All the power electronics of the robot's rear bay should go in as one unit, wired on the bench. Design what they sit on; 50 a year.

The bay's floor is a steel plate, 399 mm long by 340 wide between walls, with M6 threads on a 361 × 308 mm rectangle. The rectangle's centre is 4 mm behind the bay's. At the middle of the front wall a deck tab juts 15 mm over the bay, 149 mm above the floor. At the middle of the rear wall the end of an axle pin juts 5 mm into the bay, 12 to 32 mm above the floor. Air is up to 35 °C, and the amplifiers and converter shed their heat through their bases.

Each case has an M4 ear 7 mm beyond each end of its length. Length × width:
- two wheel amplifiers, 130 × 90
- converter, 100 × 60
- lift amplifier and radio, 90 × 60 each
- distribution block, 80 × 60
- main fuse, 70 × 28
- two contactors, 50 × 50
- branch fuses and relay module, 50 × 60 each
- precharge resistor, 50 × 16
- control fuse, 40 × 16

There is also a 124 × 84 board on M3 standoffs, 114 × 74 apart. Together they weigh about 4 kg.

Heat and threads settle this one. The amplifiers and converter need metal under them that spreads heat into the steel floor, and every unit is screwed from above, with no room for nuts below. A flat 6 mm plate of aluminium 5052 does both: an M4 thread gets eight turns, and the plate weighs about 2 kg.

It measures 377 × 324 mm, so it lies between the walls with 7 mm or more to spare. Its front edge comes right below the edge of the deck tab, so it is lowered past the tab 3 mm behind its place. About 60 mm above the floor, while still over the axle pin, it is brought forward; then it goes straight down, 2 mm clear of the pin. Four 6.6 mm holes take the M6 screws.

The two wheel amplifiers stand at the front corners, with main fuse and distribution block between them, so the heaviest leads are short. The contactors stand in the middle, the converter and the board behind them. That makes 26 M4 and four M3 threads, all at right angles to a laser-cut blank, with no bends.

CAD program (FreeCAD, mm):

```python
"""Power plate: +x forward, +y left, its underside at z = 0.

The origin is the middle of the robot, 410.5 mm in front of the plate's centre.
The tables also hold what stands on the front bay's plate, at positive x; front = False draws the rear one.
"""

import FreeCAD as App
import Part
from FreeCAD import Vector

PAD_XS = (440, -604)
DRAIN_AT = (308, 15)
DRAIN = (20, 16)
DRAIN_EAR = 24
WORM_X = 42.1
SERVO_L = 160
MOUNT_W = 72
MOUNT_FOOT = 50
TRAY_T, TRAY_Y, POWER_XS, CONTROL_XS = 6, 162, (-599, -222), (245, 660)
UNITS = {  # length, width and height of the case, and where each stands
    "traction": ((130, 90, 40), [(-310, -105), (-310, 105)]), "lift": ((90, 60, 32), [(465, -125), (-465, 125)]),
    "contactor": ((50, 50, 62), [(-430, -45), (-430, 20), (385, -15)]), "fuse": ((70, 28, 35), [(-300, -34)]), "block": ((80, 60, 45), [(-300, 22)]),
    "converter": ((100, 60, 40), [(-535, -55)]), "precharge": ((50, 16, 16), [(-430, 70)]), "charge fuse": ((70, 28, 35), [(295, -15)]),
    "control fuse": ((40, 16, 25), [(-425, -82)]), "branches": ((50, 60, 35), [(-562, -118)]), "relays": ((50, 60, 35), [(-562, 118)]),
    "computer": ((150, 120, 50), [(335, 90)]), "safety": ((130, 90, 45), [(325, -105)]), "inertial": ((40, 40, 20), [(592, 40)]),
    "switch": ((90, 60, 40), [(595, 110)]), "radio": ((90, 60, 30), [(-465, -125)])}
EAR = 7
BOARD_HOLE = (57, 37)
BOARDS_AT = [(582, -43), (536, -43)]  # front and rear bay; the rear one is given with both signs reversed
SIDES = (-1, 1)
CLEAR = {3: 3.4, 4: 4.5, 5: 5.5, 6: 6.6, 8: 9, 10: 11, 12: 13.5}


def corners(dx, dy, x=0, y=0):
    return [(x + i * dx, y + j * dy) for i in SIDES for j in SIDES]


def paired(points):
    """Each point, and its mirror image across the centre line."""
    return [(x, s * y) for x, y in points for s in SIDES]


def rect(x0, x1, y0, y1, r):
    box = Part.makeBox(x1 - x0, y1 - y0, TRAY_T, Vector(x0, y0, 0))
    upright = [e for e in box.Edges if e.BoundBox.ZLength > TRAY_T / 2]
    return box.makeFillet(r, upright)


def discs(d, points):
    return [Part.makeCylinder(d / 2, TRAY_T, Vector(x, y, 0)) for x, y in points]


LIFT_SHAFT_X = PAD_XS[0] + WORM_X
TRAY_BOLTS = [paired([(x0 + 8, TRAY_Y - 8), (x1 - 8, TRAY_Y - 8)]) for x0, x1 in (POWER_XS, CONTROL_XS)]
DRAIN_SCREW = (DRAIN_AT[0] - DRAIN_EAR, DRAIN_AT[1])


def unit_screws(front):
    return [(x + s * (size[0] / 2 + EAR), y) for size, places in UNITS.values() for x, y in places if (x > 0) == front for s in SIDES]


def board_screws(front):
    return corners(*BOARD_HOLE, *(BOARDS_AT[0] if front else (-v for v in BOARDS_AT[1])))


def tray_holes(front):
    return discs(4, unit_screws(front) + ([DRAIN_SCREW] if front else [])) + discs(3, board_screws(front))


front = False

tray = rect(*(CONTROL_XS if front else POWER_XS), -TRAY_Y, TRAY_Y, 6)
cuts = discs(CLEAR[6], TRAY_BOLTS[front]) + tray_holes(front)
if front:
    cuts.append(rect(LIFT_SHAFT_X - MOUNT_W / 2 - 4, LIFT_SHAFT_X + MOUNT_W / 2 + 4, SERVO_L / 2 - 5, SERVO_L / 2 + MOUNT_FOOT + 5, 5))
    cuts += discs(DRAIN[0] + 0.6, [DRAIN_AT])

result = tray.cut(cuts)
Part.show(result)
```
